This arm joins a rear motor to the body of a folding 1 kg quadcopter and turns down and forward 173 degrees to fold. The datum is the middle of the motor's seat, with the rotor's axis upright. The motor's base is 23.5 mm across, with three M2 screws on a 15 mm circle and its wires 7.5 mm inboard. The hinge's axis is square to the rotor's, at 67 degrees to the arm, and passes 126 mm inboard and 7.7 mm up. On it sit a fixed cam plate, 8.8 mm across, with upright ears 3.8 mm wide and screws 5.8 mm above and below the axis; a 7.4 mm sliding cam; and a 7.7 mm bush at the outer end. From where the axis crosses the arm's middle, the plate's cam face lies 5.5 mm toward the body, and the bush begins 3.3 mm the other way. The bracket has two stops 8.2 mm above the axis, one for the open arm and one for the folded arm. A foot screws on below the motor at 9.2 mm to each side, and a bonded strip closes the arm's underside, as far as 106 mm inboard, over three motor wires, a lamp lead and an aerial. The lamp's lens, 5 mm wide, 7.8 mm high and 2 mm thick, sits in the pod's outboard side, its back 13 mm out and its middle 7.2 mm down. A bad landing puts 50 N upward under the motor. Yearly need: 20,000.

The arm must be stiff, light and hollow for its wires, so I mould it in 50 % glass-filled nylon as a channel with 1.2 mm walls, open below. The core then pulls straight down, and the bonded strip makes it a box as far as 106 mm inboard. The last 11 mm before the knuckle stay an open channel of about 11 x 12 mm, and that stretch sets the material: 50 N x 117 mm over its 69 mm³ gives about 85 MPa at the lower edges. Where these edges meet the knuckle, 2 mm radii hold the peak to about 1.5 times that, 130 MPa; with 1 mm it would be about 1.8 times, 150 MPa. This nylon breaks at about 150 MPa when moist, and one with 30 % glass at about 110 MPa, which is too weak. The extra glass adds 1.6 g and makes the arm 12 g. The outside stays smooth, since even a 0.25 mm groove round the arm at the strip's end would bring the 85 MPa to about 100 MPa.

The motor stands on a 1.6 mm floor in a round pod of about 25 mm, with bosses for the foot's screws inside.

The knuckle holds the hinge. A pocket fits the cam plate's ears within 0.05 mm a side, so its flanks take the detent's torque and not the screws. The bore is 8 mm at its mouth and narrows with the draft, which leaves the bush about 0.1 mm of play. Its outer end stays closed against dirt. The knuckle's flat top lands on one of the bracket's stops with the arm open, and its flat underside on the other with the arm folded.

The part in FreeCAD (millimetres):

```python
"""Right rear arm, of nylon with 50 % glass."""

import math
import FreeCAD as App
import Part
from FreeCAD import Vector

LEFT, RIGHT = SIDES = (1, -1)
UP, DOWN = Vector(0, 0, 1), Vector(0, 0, -1)
WALL = 1.2
DRAFT = 1
LEAST = 0.6
TAP_PILOT = 1.35
REAR_HUB, REAR_CANT = (-123.5, 128, 65.5), (-6, 3, 0)
HUB_TOP = 28.5
BELL_D = 24
MOTOR_PCD, MOTOR_SCREWS = 15, (0, 120, 240)
REAR_PIVOT = (-35, 31.5, 50)
REAR_BEARING = 70.5
POD_D = 25.4
POD_FLOOR = 1.6
POD_DEPTH, ARM_SLOPE = 9.8, 6
# x, half width, height over the parting
ARM_ROWS = [(-9, 7.5, 11.6), (-14, 5.6, 11.2), (-22, 4.7, 10.6), (-70, 5.1, 11), (-106, 5.6, 11.6), (-124, 5.8, 12)]
KNUCKLE = [(0.3, 8.2, 10), (5.5, 8.2, 10), (10.4, 7.5, 9), (13.9, 6.2, 7), (15.9, 4.2, 4.5)]  # along the hinge, radius, reach to the rear
LEG_SCREW_Y = 9.2
LEG_BOSS = 4.4
CHANNEL_FROM = 7.6
EDGE_R = 2  # of the corners where a rear arm's lower edges meet the knuckle
LAMP_W = 5
LAMP_H = 9
LAMP_AT = (13, -7.2)  # x, z
PLATE_T = 1.5
SPIGOT_L = 2
PLATE_PLAY = 0.05
PLATE_D, PLATE_EAR, HINGE_SCREW_R = 8.8, 1.9, 5.8  # the ears' flanks key a plate in its pocket
CAM_D = 7.4
COLLAR = 1
COLLAR_AT = -1


def frame(origin, x_dir, z_dir):
    return App.Placement(origin, App.Rotation(x_dir, z_dir.cross(x_dir), z_dir, "ZXY"))


def placed(part, placement):
    return part.transformed(placement.toMatrix())


def twin(part):
    return [part, part.mirror(Vector(0, 0, 0), Vector(0, 1, 0))]


def handed(part, side):
    return part if side == LEFT else part.mirror(Vector(0, 0, 0), Vector(0, 1, 0))


def polar(r, angle):
    return r * math.cos(math.radians(angle)), r * math.sin(math.radians(angle))


def tan(angle):
    return math.tan(math.radians(angle))


def shape(points, z=0, r=0):
    """A level outline from its anticlockwise corners (x, y) or (x, y, radius)."""
    corners, ends, edges = [Vector(p[0], p[1], z) for p in points], [], []
    count = len(corners)
    for k, here in enumerate(corners):
        back = (corners[k - 1] - here).normalize()
        ahead = (corners[(k + 1) % count] - here).normalize()
        radius = points[k][2] if len(points[k]) > 2 else r
        if radius:
            half = back.getAngle(ahead) / 2
            run = radius / math.tan(half)
            middle = here + (back + ahead).normalize() * (radius / math.sin(half) - radius)
            ends.append((here + back * run, middle, here + ahead * run))
        else:
            ends.append((here, None, here))
    for k, (start, middle, end) in enumerate(ends):
        if middle is not None:
            edges.append(Part.Arc(start, middle, end).toShape())
        ahead = ends[(k + 1) % count][0]
        if (ahead - end).Length > 1e-6:
            edges.append(Part.LineSegment(end, ahead).toShape())
    return Part.Wire(edges)


def post(d, at, height, way=UP, draft=0):
    """A round boss, pin or hole that narrows by its draft."""
    if draft:
        return Part.makeCone(d / 2, d / 2 - height * tan(draft), height, Vector(*at), way)
    return Part.makeCylinder(d / 2, height, Vector(*at), way)


def pod_round(d, z, height):
    """A drafted round of the pod, with its seam toward the arm."""
    return post(d, (0, 0, z), height, draft=DRAFT).rotated(Vector(0, 0, 0), UP, 180)


def pilot(at, depth, way=UP):
    """The cored hole for a thread-forming screw."""
    return post(TAP_PILOT + 0.05, at, depth, way, LEAST)


def block(x0, x1, y0, y1, z0, z1):
    return Part.makeBox(x1 - x0, y1 - y0, z1 - z0, Vector(x0, y0, z0))


def slab(plane, low, high, size=400):
    """All that lies between two heights over a plane."""
    return placed(block(-size, size, -size, size, low, high), plane)


def ruled(*wires):
    return Part.makeLoft(list(wires), True, True)


def tapered(points, z, height, draft=LEAST, r=0):
    """An outline drawn out along z between two sections, the far one smaller by the draft."""
    return ruled(shape(points, z, r), shape(inset(points, abs(height) * tan(draft)), z + height, r))


def corners(u0, u1, v0, v1):
    return [(u0, v0), (u1, v0), (u1, v1), (u0, v1)]


def inset(points, d):
    """An anticlockwise outline, d smaller all round."""
    corners, out = [Vector(p[0], p[1], 0) for p in points], []
    for k, here in enumerate(corners):
        a = (here - corners[k - 1]).normalize()
        b = (corners[(k + 1) % len(corners)] - here).normalize()
        moved = here + Vector(-a.y - b.y, a.x + b.x, 0) * (d / (1 + a.dot(b)))
        out.append((moved.x, moved.y))
    return out


def blended(points, blends, x):
    """A loft's section of (y, z): straight sides whose corners blend over the given lengths."""
    corners, ends, edges = [Vector(x, p[0], p[1]) for p in points], [], []
    for k, (here, blend) in enumerate(zip(corners, blends)):
        pair = []
        for i in (k - 1, k + 1):
            to = corners[i % len(corners)] - here
            pair.append(here + to * min(blend / to.Length, 0.34))
        ends.append(pair)
    for k, here in enumerate(corners):
        if blends[k]:
            curve = Part.BezierCurve()
            curve.setPoles([ends[k][0], here, ends[k][1]])
            edges.append(curve.toShape())
        edges.append(Part.LineSegment(ends[k][1], ends[(k + 1) % len(corners)][0]).toShape())
    return Part.Wire(edges)


def even(rows, count):
    """Rows at even steps, on curves that pass through the given ones and never overshoot them."""
    steps = [math.hypot(b[0] - a[0], max(abs(v - u) for u, v in zip(a[1:], b[1:]))) for a, b in zip(rows, rows[1:])]
    rates = [[(v - u) / h for u, v in zip(a, b)] for a, b, h in zip(rows, rows[1:], steps)]
    slopes = [rates[0], *([2 * p * q / (p + q) if p * q > 0 else 0 for p, q in zip(a, b)] for a, b in zip(rates, rates[1:])), rates[-1]]
    run, out = [0], []
    for step in steps:
        run.append(run[-1] + step)
    for i in range(count):
        s = run[-1] * i / (count - 1)
        k = min(sum(1 for start in run if start <= s), len(steps)) - 1
        t, h = (s - run[k]) / steps[k], steps[k]
        out.append([(1 + 2 * t) * (1 - t) ** 2 * a + t * (1 - t) ** 2 * h * p + t * t * (3 - 2 * t) * b + t * t * (t - 1) * h * q
                    for a, b, p, q in zip(rows[k], rows[k + 1], slopes[k], slopes[k + 1])])
    return out


def rotor_axis():
    turn = (App.Rotation(Vector(1, 0, 0), REAR_CANT[0]) * App.Rotation(Vector(0, 1, 0), REAR_CANT[1])
            * App.Rotation(Vector(0, 0, 1), REAR_CANT[2]))
    return turn.multVec(UP)


def seat():
    """The left motor's seat: z along the rotor, x outward along the arm."""
    axis = rotor_axis()
    origin = Vector(*REAR_HUB) - axis * HUB_TOP
    root = Vector(*REAR_PIVOT) + rear_axis() * 9
    return frame(origin, axis.cross(origin - root).cross(axis), axis)


def rear_axis():
    """The left rear hinge's axis, square to its rotor."""
    return Vector(*polar(1, REAR_BEARING + 90), 0).cross(rotor_axis()).normalize()


def hinge():
    """The left hinge: z along its axis."""
    return frame(Vector(*REAR_PIVOT), rotor_axis(), rear_axis())


def parting():
    """The underside of an arm's shell, where strip and leg close it."""
    return App.Placement(Vector(0, 0, -POD_DEPTH), App.Rotation(Vector(0, 1, 0), ARM_SLOPE))


def arm_section(x, half, height, wall):
    low, lean = -POD_DEPTH - x * tan(ARM_SLOPE), (height + 2) * tan(1.5)
    left = [(half - lean, low + height - 2.2), (half, low - 3 - 2 * wall)]
    points = [(half - 2.6, low + height), (2.6 - half, low + height), *((-y, z) for y, z in left), *left[::-1]]
    return blended(inset(points, wall), (0.8, 0.8, 0.8, 0, 0, 0.8), x)


def shank(wall=0):
    """An arm between root and pod; with a wall, the channel inside it."""
    return Part.makeLoft([arm_section(*row, wall) for row in even(ARM_ROWS, 24)], True, False, False, 8)


def knuckle():
    """The rear hinge, as the left arm sees it: x up, y to the front, z outward."""
    return seat().inverse() * hinge()


def channel():
    """The room in an arm and its pod."""
    x, z = ARM_ROWS[-1][0] - 2.5, 8
    end = frame(Vector(x + CHANNEL_FROM, 0, z), Vector(0, 1, 0), Vector(1, 0, -0.05).normalize())
    room = shank(WALL).common(slab(end, 0, 200)).cut(inner_round())
    pod = pod_round(POD_D - 2 * WALL + 0.1, -15, 15 - POD_FLOOR).cut(leg_bosses())
    return room.cut(post(POD_D + 2, (0, 0, -POD_FLOOR), 9, draft=-2)).fuse(pod)


def leg_bosses():
    """In the pod. They stand in notches of the ring that locates the leg or foot, and so key it."""
    half = LEG_BOSS / 2
    return twin(tapered(corners(-half, half, LEG_SCREW_Y - half, POD_D), 0, -16, LEAST, 1.5))


def outer_round():
    """What stays under the parting, where the lower edge of the rear wall runs down into the knuckle."""
    x = -116.4
    z = 0.1 - POD_DEPTH - x * tan(ARM_SLOPE) - EDGE_R
    return block(x - 2.6, x, 2, 9, z + 0.5, z + EDGE_R + 1.5).cut(post(2 * EDGE_R, (x + 1.2, 0, z), 12, Vector(-0.21, 1, 0)))


def inner_round():
    """What stays in the channel's end, in its corner with the front wall."""
    x, y = EDGE_R - 119.35, EDGE_R - 4.55
    return block(-121, x, -7, y, 1, 18).cut(post(2 * EDGE_R, (x, y, 0), 20))


def arm_shell():
    below = slab(parting(), -30, 0).cut(outer_round())
    x, z = LAMP_AT
    arm = shank().fuse(pod_round(POD_D + 0.15, -13, 13)).removeSplitter()
    lamp, narrower = [(10, -6.3), (14.6, -5.3), (14.6, 5.3), (10, 6.3)], 11.5 * tan(2)
    arm = arm.fuse(ruled(shape(lamp, -13, 1.5), shape(inset(lamp, narrower), -1.5, 1.5 - narrower))).removeSplitter()
    arm = arm.cut([tapered(corners(x - 0.12, 16, -LAMP_W / 2 - 0.2, LAMP_W / 2 + 0.2), -14, 14 + z + LAMP_H / 2),
                   tapered(corners(10, 14, -1.1, 1.1), -14, 7.5)])
    arm = arm.cut([below, post(BELL_D + 0.8, (0, 0, 0), 8, draft=-2)])
    # The motor's screws, its wires, and room for its shaft
    arm = arm.cut([*(post(2.2, (*polar(MOTOR_PCD / 2, a), -3), 4) for a in MOTOR_SCREWS),
                   post(4, (-MOTOR_PCD / 2, 0, -3), 4), post(7, (0, 0, -3), 4)])
    return arm.removeSplitter()


def knuckle_room():
    """The cartridge's bore, the pocket that keys and centres its plate, the screws' pilots and the cable way."""
    face, half = COLLAR_AT + COLLAR + SPIGOT_L + PLATE_T, PLATE_EAR + PLATE_PLAY
    rooms = [tapered(corners(-12, 12, -half, half), face, -(face + 1), -LEAST),
             post(PLATE_D + PLATE_PLAY, (0, 0, face), face + 1, DOWN, -LEAST),
             post(CAM_D + 0.6, (0, 0, face - 1), 12.2, draft=LEAST),
             tapered(corners(-4.5, 4.5, -8.85, -5.5), -1, 11, LEAST, 1),
             *(pilot((way * HINGE_SCREW_R, 0, face), 4.4) for way in SIDES)]
    return [placed(room, knuckle()) for room in rooms]


def make_rear_arm(side=LEFT):
    def section(t, r, reach):
        heel = 0.8 + 0.035 * max(t - KNUCKLE[1][0], 0) * reach
        return shape([(r, r, r - 0.1), (-r, r, r - 0.1), (-r, -reach, heel), (0, -reach - 0.15), (r, -reach, heel)], t)
    arm = arm_shell().fuse(placed(ruled(*(section(*row) for row in KNUCKLE)), knuckle())).removeSplitter()
    leg_pilots = [pilot((0, way * LEG_SCREW_Y, -POD_DEPTH - 0.3), 4.8) for way in SIDES]
    arm = arm.cut([channel(), *knuckle_room(), *leg_pilots]).removeSplitter()
    return handed(arm, side)


result = make_rear_arm(RIGHT)
Part.show(result)
```
